Each pole of a pulse output is closed by a flat, silver-plated plate that rises against two of these fixed contacts when a guard shuts. There are four in an instrument, so 1,200 a year.

Datum: an M3 screw in an insulating seat. The seat is a slot 7.2 mm wide that ends 22.5 mm ahead of the screw and 5 mm behind it. With the guard shut, the plate's top is 1.5 mm below the seat, centred 31 mm ahead of the screw, and 10 mm long in that direction. It arrives from below on a 53 mm radius. Contact must last through the first 3 degrees of opening, 2.8 mm, so that a microswitch can stop the pulse first. The lead comes from behind on a push-on receptacle for a 4.8 × 0.5 mm tab.

Pulses reach 3,000 V and 333 A. The largest releases 400 J through at least 1.5 ohm, every 20 s. The contacts must not weld.

The contact has to be a spring, a conductor and a plug tab at once, so it is one strip of 0.5 mm phosphor bronze. It is laser cut, formed over a mandrel at a 1 mm inside radius, twice the thickness, and silver plated against welding.

The root is 7 mm wide to fit the slot. Ahead of it the leaf narrows to 4 mm, which makes it soft enough to follow the plate. The beak sits 31 mm ahead of the screw, and its front turns up so that it doesn't meet the plate with a cut edge.

Fitted, the beak would lie 0.6 mm below the plate's top. It is also formed 16 degrees further down over its last 8 mm, which adds 8 × sin 16 = 2.2 mm and makes up the 2.8 mm. At 0.61 N/mm it then presses with 1.7 N, and the leaf sees 1.7 × 27 / 0.167 = 275 MPa, which spring-hard bronze bears.

Its resistance is about 2 milliohm, so the largest pulse leaves 400 × 0.002 / 1.5 = 0.5 J in it.

The part in CadQuery (millimetres):

```python
"""Bridge leaf. Drawn LEAF_PRESS into the shut guard's plate, the bridge; free, its beak is bent 16 degrees further down, 2.8 of travel in all."""

import math

import cadquery as cq

BRONZE_T = 0.5
BRONZE_R = 1
M3_CLEAR = 3.4
SIDES = (-1, 1)
TAB_W, TAB_FROM, TAB_TO, TAB_DETENT, TAB_HOLE = 4.8, 6, 14, 10.5, 1.4  # push-on tab 4.8 x 0.5, IEC 61210, from the leaf's screw
BRIDGE_T = 1.5
BRIDGE_AT = (31, 53)
BRIDGE_Z = 2.5
LEAF_W = 4
LEAF_ROOT = 7
LEAF_Z = 5.5
LEAF_SCREW_Y = 84
LEAF_PRESS = 0.6
BEAK_L = 8


def strip(points, thickness, radii, width):
    """A bent sheet, width wide about x = 0, that lies to the left of a line with rounded corners."""
    normals = []
    for (y0, z0), (y1, z1) in zip(points, points[1:]):
        length = math.hypot(y1 - y0, z1 - z0)
        normals.append(((z0 - z1) / length, (y1 - y0) / length))

    left = []
    for (y, z), a, b in zip(points, normals[:1] + normals, normals + normals[-1:]):
        k = thickness / (1 + a[0] * b[0] + a[1] * b[1])
        left.append((y + k * (a[0] + b[0]), z + k * (a[1] + b[1])))

    sheet = (
        cq.Workplane("YZ", origin=(-width / 2, 0, 0))
        .polyline(points + left[::-1])
        .close()
        .extrude(width)
    )
    for i, radius in enumerate(radii):
        a, b = normals[i], normals[i + 1]
        turn = math.copysign(thickness, a[0] * b[1] - a[1] * b[0])
        for corner, r in ((points[i + 1], radius), (left[i + 1], radius - turn)):
            sheet = sheet.edges("|X").edges(cq.selectors.NearestToPointSelector((0, *corner))).fillet(r)
    return sheet


BEAK = (BRIDGE_AT[1] - LEAF_SCREW_Y, BRIDGE_Z + BRIDGE_T - LEAF_PRESS - LEAF_Z - 0.2)


def tab_waste():
    """What is cut from a leaf that runs along y: the screw's hole, and the flanks and detent of its push-on tab."""
    return (
        cq.Workplane("XY")
        .pushPoints([(side * TAB_W, (TAB_FROM + TAB_TO) / 2) for side in SIDES])
        .rect(TAB_W, TAB_TO - TAB_FROM)
        .pushPoints([(0, 0)])
        .circle(M3_CLEAR / 2)
        .pushPoints([(0, TAB_DETENT)])
        .circle(TAB_HOLE / 2)
        .extrude(BRONZE_T, both=True)
    )


leaf = strip(
    [(BEAK[0] - 3, BEAK[1] + 2), BEAK, (BEAK[0] + BEAK_L, 0), (TAB_TO, 0)],
    BRONZE_T,
    [BRONZE_R + BRONZE_T, BRONZE_R],
    LEAF_ROOT,
)
flanks = (
    cq.Workplane("XY")
    .pushPoints([(side * LEAF_W, BEAK[0] - 4) for side in SIDES])
    .box(LEAF_W, -2 * BEAK[0], 10)
)

result = leaf.cut(flanks).cut(tab_waste())
```
